Four drone arms, each 7 mm thick, are sandwiched at their roots between an upper plate and this one, which also carries the payload mount.

Positions are in mm from the centre, x toward the tail. M3 screws with their heads below pass up at (±15.25, ±15.25) and (±29, ±33). M3 screws come down at (±26, ±42) and end in this plate. Fixed 3 mm pins reach 2 mm below the arms at (±9.5, ±7.8) and (±21.1, ±22.8); the plate has to drop over all eight by hand. The payload mount hangs from two M3 screws driven from below at (±26, 0), where there is free space between the arms.

A 2.5 kg payload at 3 g pulls down with 74 N, and any arm may lift with 38 N at 212 mm from the centre. Make 10,000 a year; carbon-fibre and glass-epoxy sheet can't be cut here.

The payload pulls down while the arm screws pull up, so the threads have to be held from opposite sides. I use press nuts in 4.2 mm holes. The two for the payload have their flanges on top, in the space between the arms, and each carries 74 / 2 = 37 N. The four at the outer arm screws have their flanges underneath. Every load then seats its nut.

The plate is 3 mm phenolic laminate, routed flat. The pin holes are 3.1 mm, a slip fit, so that the plate goes over eight pins at once. The other screw holes are 3.2 mm.

It covers only the arm roots and the payload screws: 87 mm long and 94 mm wide, with lobes round the outer screws and a drawn-in waist on each side. One 12 x 16 mm window opens the middle.

CAD program (CadQuery, mm):

```python
"""Bottom plate."""

import math
import cadquery as cq

MOTOR_X, MOTOR_Y = 130, 168
SWEEP = math.atan2(MOTOR_Y, MOTOR_X)
CORNERS = ((1, 1), (-1, 1), (-1, -1), (1, -1))  # rear right, front right, front left, rear left
PLATE_T = 3
M3_HOLE = 3.2
STACK = 30.5  # the standard 30.5 mm M3 pattern of flight stacks and video transmitters
ROOT_SCREWS = ((STACK / 2, STACK / 2), (29, 33), (26, 42))  # two go up into the deck's nuts, the outermost down into the bottom plate's
DOWEL_AT = (12, 31)
DOWEL_SLIP = 3.1
NUT_HOLE = 4.2
LOBES = ((15, 39.5, 3), (20, 39.5, 1.5), (22, 47, 4), (30.5, 47, 3.5), (32.5, 42.5, 1.5), (40, 43.5, 4), (44.5, 36, 4))
WAIST = (0, 26.5, 14)
DECK_WINDOWS = ((-58, 16, 18), (-75, 8, 16), (48, 10, 10), (72, 12, 16), (0, 12, 16))
BOTTOM_END = ((33, 24, 4), (28, 19, 3), (34, 7, 4))
WINDOW_R = 2
TRAY_SCREW_X = 26


def outline(corners):
    """A closed wire through corners (x, y, radius)."""
    path = cq.Workplane("XY")
    for i, (x, y, r) in enumerate(corners):
        corner = cq.Vector(x, y)
        back = (cq.Vector(*corners[i - 1][:2]) - corner).normalized()
        ahead = (cq.Vector(*corners[(i + 1) % len(corners)][:2]) - corner).normalized()
        half_angle = back.getAngle(ahead) / 2
        reach = r / math.tan(half_angle)
        start = corner + back * reach
        middle = corner + (back + ahead).normalized() * (r / math.sin(half_angle) - r)
        end = corner + ahead * reach
        path = path.lineTo(start.x, start.y) if i else path.moveTo(start.x, start.y)
        path = path.threePointArc((middle.x, middle.y), (end.x, end.y))
    return path.close()


def both_sides(half):
    """Corners of the +y side, followed by their mirror images."""
    return [*half, *[(x, -y, r) for x, y, r in reversed(half) if y]]


def forward(corners):
    """Corners of the rear half, mirrored to the front."""
    return [(-x, y, r) for x, y, r in corners]


def fours(spots):
    return [(sx * x, sy * y) for x, y in spots for sx, sy in CORNERS]


def on_arm(x, y):
    """A place in the rear right quarter, along and across its arm."""
    c, s = math.cos(SWEEP), math.sin(SWEEP)
    return x * c + y * s, y * c - x * s


def off_arm(along, across):
    c, s = math.cos(SWEEP), math.sin(SWEEP)
    return along * c - across * s, along * s + across * c


def dowel_spots():
    across = on_arm(*ROOT_SCREWS[0])[1]
    return fours([off_arm(along, across) for along in DOWEL_AT])


def windows(sizes):
    cut = cq.Workplane("XY")
    for x, length, width in sizes:
        cut = cut.union(
            cq.Workplane("XY")
            .center(x, 0)
            .rect(length, width)
            .extrude(PLATE_T)
            .edges("|Z")
            .fillet(WINDOW_R)
        )
    return cut


quarter = [*LOBES, *BOTTOM_END]
plate = (
    outline(both_sides([*reversed(quarter), WAIST, *forward(quarter)]))
    .extrude(PLATE_T)
    .cut(windows(DECK_WINDOWS[-1:]))
    .faces(">Z")
    .workplane(origin=(0, 0, PLATE_T))
    .pushPoints(fours(ROOT_SCREWS[:2]))
    .hole(M3_HOLE)
    .faces(">Z")
    .workplane(origin=(0, 0, PLATE_T))
    .pushPoints(dowel_spots())
    .hole(DOWEL_SLIP)
    .faces(">Z")
    .workplane(origin=(0, 0, PLATE_T))
    .pushPoints([*fours(ROOT_SCREWS[2:]), (TRAY_SCREW_X, 0), (-TRAY_SCREW_X, 0)])
    .hole(NUT_HOLE)
)

result = plate
```
